- Needed: 50 a year, two in each clamp-on axle scanner. The bar takes the upper ends of two clamp springs and passes their force to a lever.
- Datum: the bar's axis and the middle of its 22 mm body.
- It swivels in two flanged bushes of 8 mm bore, one from 39.1 to 44.6 mm on one side, the other from 44.7 to 50.2 mm on the other. DIN 471 circlips hold it.
- Two 8 mm guide rods stand square to the axis at ±28.5 mm. They slide in bushes of 10 mm outside diameter that are pressed into this bar, placed to 0.02 mm.
- A hardened pin, 3 x 20 mm, crosses each rod on the bar's axis and stops the stroke.
- Springs 13 mm across push up with as much as 73 N each. Their seats lie 2.5 mm below the axis.
- A 22 mm bar below comes as near as 26 mm, axis to axis. Fingers squeeze the two together and need at least 6 mm between them.

Springs, bushes and cross pins all have to fit in one bar, which sets its 22 mm diameter. It's turned from 6061, then milled and reamed.

The ends differ because the two bushes sit at different distances. One journal starts at the body's face, the other behind a 15 mm collar that reaches to 44.6 mm. 73 N at about 3 mm from a journal's root gives only 4 MPa.

A flat 8 mm below the axis leaves 26 - 11 - 8 = 7 mm for the fingers. A full round would leave 4 mm.

Spring pockets of 14 mm guide the coils. They run close to the flat's edges, where only about 0.5 mm of wall remains; the springs' force goes into the floor, not there. The 10 mm bush seats end under a lip 8 mm above the axis, so the bush can't be pushed through. The cross holes are 0.02 mm under the pin, which is pressed in and ends 1 mm inside the surface.

The model, in build123d:

```python
"""Upper bar. Its axis lies along Z, and +Y is up."""

from build123d import *

RUN = 0.05  # a running shaft is this much under its hole
END_PLAY = 0.1
LEAD_IN = 0.3
PLATE_T = 4
PIN_D = 8
BUSH_D = 10
BUSH_L = 5.5
BUSH_FLANGE_T = 1
BUSH_PROUD = BUSH_L - BUSH_FLANGE_T - PLATE_T
PLATE_GAP = BUSH_FLANGE_T + END_PLAY
CARRIER_HALF = 39
INNER_FACE = CARRIER_HALF + PLATE_GAP  # from the middle of the bar's 22 mm body to the lever's inner plate
OUTER_FACE = INNER_FACE + BUSH_L + END_PLAY  # and to its outer plate, on the other side
CLIP = {  # DIN 471: groove diameter, groove width, thickness, lug, back, gap
    8: (7.6, 0.9, 0.8, 3.2, 1.5, 1.8),
    6: (5.7, 0.8, 0.7, 2.7, 1.3, 1.5),
}
PIN_END = 2.6  # from a circlip's seat to the end of its pin
INNER_CLIP, OUTER_CLIP = (face + PLATE_T + BUSH_PROUD + END_PLAY for face in (INNER_FACE, OUTER_FACE))
BAR_D, COLLAR_D = 22, 15
BAR_FLAT = 8
ROD_Y = 28.5
SPRING_POCKET_D = 14
UPPER_WEB = 2.5  # from the upper bar's axis down to the spring's seat
ROD_BORE, ROD_BUSH_TOP = 8.3, 8  # the bush stops on a lip above the bar's axis
CROSS_PIN_D = 3
CROSS_HOLE_D = CROSS_PIN_D - 0.02
EDGE_BREAK = 0.5
DOWN = (Align.CENTER, Align.CENTER, Align.MAX)


def bore(d, depth):
    Cylinder(d / 2, depth, align=DOWN, mode=Mode.SUBTRACT)


def seat(d, depth):
    """A fitting hole with its lead-in."""
    bore(d, depth)
    Cone(d / 2, d / 2 + LEAD_IN, LEAD_IN, align=DOWN, mode=Mode.SUBTRACT)


def face_at(origin, normal):
    return Plane(origin, z_dir=normal)


def half_section(points):
    """The section of a turned piece from its (radius, z) corners."""
    with BuildSketch(Plane.XZ) as section:
        Polygon(*points, align=None)
    return section.sketch


def clip_end(d, at):
    """The corners of a pin's end whose circlip lies on z = at: DIN 471 groove, land and chamfer."""
    r, (groove, width, *_) = (d - RUN) / 2, CLIP[d]
    return [(r, at), (groove / 2, at), (groove / 2, at + width), (r, at + width), (r, at + PIN_END - 0.5), (r - 0.5, at + PIN_END), (0, at + PIN_END)]


def flipped(points):
    return [(r, -z) for r, z in reversed(points)]


def bar_blank():
    """The collar at +z reaches to the farther bush."""
    r, collar = BAR_D / 2, OUTER_FACE - PLATE_GAP
    body = [(r, CARRIER_HALF - EDGE_BREAK), (r - EDGE_BREAK, CARRIER_HALF)]
    short = body + [((PIN_D - RUN) / 2, CARRIER_HALF)] + clip_end(PIN_D, INNER_CLIP)
    long = body + [(COLLAR_D / 2, CARRIER_HALF), (COLLAR_D / 2, collar), ((PIN_D - RUN) / 2, collar)] + clip_end(PIN_D, OUTER_CLIP)
    with BuildPart() as bar:
        revolve(half_section(flipped(short) + long), Axis.Z)
    return bar.part


r = BAR_D / 2
with BuildPart() as bar:
    add(bar_blank())
    split(bisect_by=face_at((0, -BAR_FLAT, 0), (0, 1, 0)))
    with Locations(*[face_at((0, -r, z), (0, -1, 0)) for z in (ROD_Y, -ROD_Y)]):
        bore(SPRING_POCKET_D, r - UPPER_WEB)
        bore(ROD_BORE, BAR_D)
        with Locations((0, 0, UPPER_WEB - r)):
            seat(BUSH_D, UPPER_WEB + ROD_BUSH_TOP)
    with Locations(*[face_at((r, 0, z), (1, 0, 0)) for z in (ROD_Y, -ROD_Y)]):
        seat(CROSS_HOLE_D, BAR_D)

result = bar.part
```
